Beginners land a 370 g aircraft hard on hall floors and mown grass, with up to 60 N on one wheel, and the tyre should soften that, grip lightly and weigh next to nothing. It must stay put on a two-piece core that enters from both sides: a barrel 14.9 mm across and 7 long between flanges of 16.5 mm, each 1 mm thick. The axle should stand 12 to 14 mm above the floor, the leg's face is 6.25 mm from the wheel's middle plane, and 9,000 tyres are needed a year.

Foam is the lightest thing that both cushions and grips, and moulded foam comes out with a closed skin and its final shape.

At 26 mm across, the tyre puts the axle 13 mm above the floor and leaves 5.5 mm of foam over the barrel to squash in a landing. It is 10.4 mm wide. That is 0.7 mm more than the core on each side, so foam and not the hard flange meets a kerb, and about 1 mm stays free to the leg.

The bore is 15 mm, with room for glue on the barrel. At each side it steps out to a recess of 16.6 mm for the core's flange, which flares toward the face so that the flange finds its way in.

The tread falls away by 0.15 mm from its crown to each side. The mould parts at that crown and both halves draw off freely. The shoulders are rounded to 3.4 mm.

The part in CadQuery (millimetres):

```python
"""Tyre."""

import cadquery as cq

WHEEL_D, WHEEL_W, HUB_FACE, HUB_BARREL, HUB_W = 26, 10.4, 16.5, 15, 9

bore, recess, step, half = HUB_BARREL / 2, HUB_FACE / 2 + 0.05, HUB_W / 2 - 1, WHEEL_W / 2

tyre = (
    cq.Workplane("XZ")
    .polyline([
        (bore, -step), (recess, -step), (recess + 0.4, -half), (WHEEL_D / 2 - 0.15, -half), (WHEEL_D / 2, 0),
        (WHEEL_D / 2 - 0.15, half), (recess + 0.4, half), (recess, step), (bore, step),
    ])
    .close()
    .revolve(360, (0, 0, 0), (0, 1, 0))
    .edges("%CIRCLE")
    .edges(cq.selectors.RadiusNthSelector(-2))
    .fillet(3.4)
)

result = tyre
```
